Design the floor and rear wall of the electrical box on a radio-controlled mower. We need 300 a year.

The datum is the middle of the box's lower front edge; sizes run back, sideways and up.
- The front wall's rear face is 3 mm back. The box ends 176 mm back.
- Two batteries of 10.2 kg stand on the floor, 4 to 134 mm back and up to 196 mm either side. A fence 25 mm high, welded to the floor and reaching 138 mm back, keeps them there.
- Inner walls stand on the floor, 207 to 210 mm out. Outside them are motor bays, open below, with roofs 97 mm up and end plates 400 mm out. The rear wall must close the bays too.
- Above the roofs, the box's sides are 340 mm out.
- A lid laps over the rear wall, with its underside 196.5 mm up there. It takes M6 bolts 181 mm up, 318 mm either side.
- Three 22 mm panel units sit 154 mm up, at 292 mm left, 255 mm right and 292 mm right.
- Rain and washing water must get out. Hands reach in.

Water that gets in collects on the floor, so I want no seam where it meets the rear wall. Floor and rear wall are one 3 mm S235 sheet, laser cut and folded once.

The floor is 420 mm wide and ends flush with the inner walls. The rear wall is 680 mm wide between the box's sides and 800 mm wide below the bay roofs, so that it closes both motor bays. Its wings start 15 mm up, clear of the bend.

At three times their weight the batteries press with 600 N. Across the 170 mm from front wall to bend that is about 15 N m on 390 mm of sheet, or 26 MPa.

Four 8 mm drains lie behind the batteries, where they stay open. The panel holes are 22.3 mm. Two 8.7 mm holes take pressed-in M6 nuts, so the lid's bolts need no spanner inside. The wall stops 3.6 mm short of the lid. The outer cut edges are broken by 0.3 mm for the hands; the holes stay as the laser leaves them.

The part in CadQuery (millimetres):

```python
"""Box tub."""

import math
import cadquery as cq

SIDES = (-1, 1)  # left, right
CLINCH_HOLE = 8.7
EDGE_BREAK = 0.3  # on the open edges of plates too long for the tumbler: brushed on by hand after the laser
RAIL_Y = 400
SHEET = 3
BOX_X, BOX_L, BOX_Y, BOX_Z, BOX_H = 338, 176, 343, 240, 259
BOX_IN = BOX_Y - SHEET
WELL_Y, SHELF_Z = 210, 337  # the battery well lies between the motors
LID_FLAT = 32
LID_SLOPE = 24
BOX_REAR_H = BOX_H - (BOX_L - LID_FLAT) * math.tan(math.radians(LID_SLOPE))
LID_BOLT = (16, 318)
DRAIN_D, DRAINS = 8, [(490, y) for y in (-170, -60, 60, 170)]
LID_REAR_BOLT_Z = BOX_REAR_H - 14
PANEL_HOLE = 22.3
KEY_AT, METER_AT, AERIAL_AT = (292, 394), (-292, 394), (255, 394)  # y, z on the rear wall, beside the batteries' way out

wall = (BOX_L - SHEET, BOX_L)
top = BOX_REAR_H - 2


def wall_block(half_width, z0, z1):
    """A block of the rear wall between the heights z0 and z1."""
    return (
        cq.Workplane("XY", origin=(wall[0], 0, z0))
        .box(SHEET, 2 * half_width, z1 - z0, centered=(False, True, False))
    )


def is_outline(edge):
    """True for the cut outline on both faces, not for edges across the sheet or along the bend."""
    across = edge.Length() < SHEET + 0.1
    along_bend = abs(edge.Length() - 2 * WELL_Y) < 0.1 and edge.Center().x > 2 * SHEET
    return not across and not along_bend


# floor and rear wall, bent with an inside radius of SHEET
part = (
    cq.Workplane("XZ")
    .moveTo(SHEET, 0)
    .lineTo(BOX_L - 2 * SHEET, 0)
    .tangentArcPoint((BOX_L, 2 * SHEET), relative=False)
    .lineTo(BOX_L, top)
    .lineTo(wall[0], top)
    .lineTo(wall[0], 2 * SHEET)
    .tangentArcPoint((BOX_L - 2 * SHEET, SHEET), relative=False)
    .lineTo(SHEET, SHEET)
    .close()
    .extrude(WELL_Y, both=True)
    .union(wall_block(BOX_IN, 5 * SHEET, top))
    .union(wall_block(RAIL_Y, 5 * SHEET, SHELF_Z - BOX_Z))
)
part = part.edges().filter(is_outline).chamfer(EDGE_BREAK)

drains = (
    cq.Workplane("XY")
    .pushPoints([(x - BOX_X, y) for x, y in DRAINS])
    .circle(DRAIN_D / 2)
    .extrude(SHEET)
)
panel_holes = (
    cq.Workplane("YZ", origin=(wall[0], 0, 0))
    .pushPoints([(y, z - BOX_Z) for y, z in (KEY_AT, METER_AT, AERIAL_AT)])
    .circle(PANEL_HOLE / 2)
    .extrude(SHEET)
)
clinch_holes = (
    cq.Workplane("YZ", origin=(wall[0], 0, 0))
    .pushPoints([(s * LID_BOLT[1], LID_REAR_BOLT_Z) for s in SIDES])
    .circle(CLINCH_HOLE / 2)
    .extrude(SHEET)
)

result = part.cut(drains).cut(panel_holes).cut(clinch_holes)
```
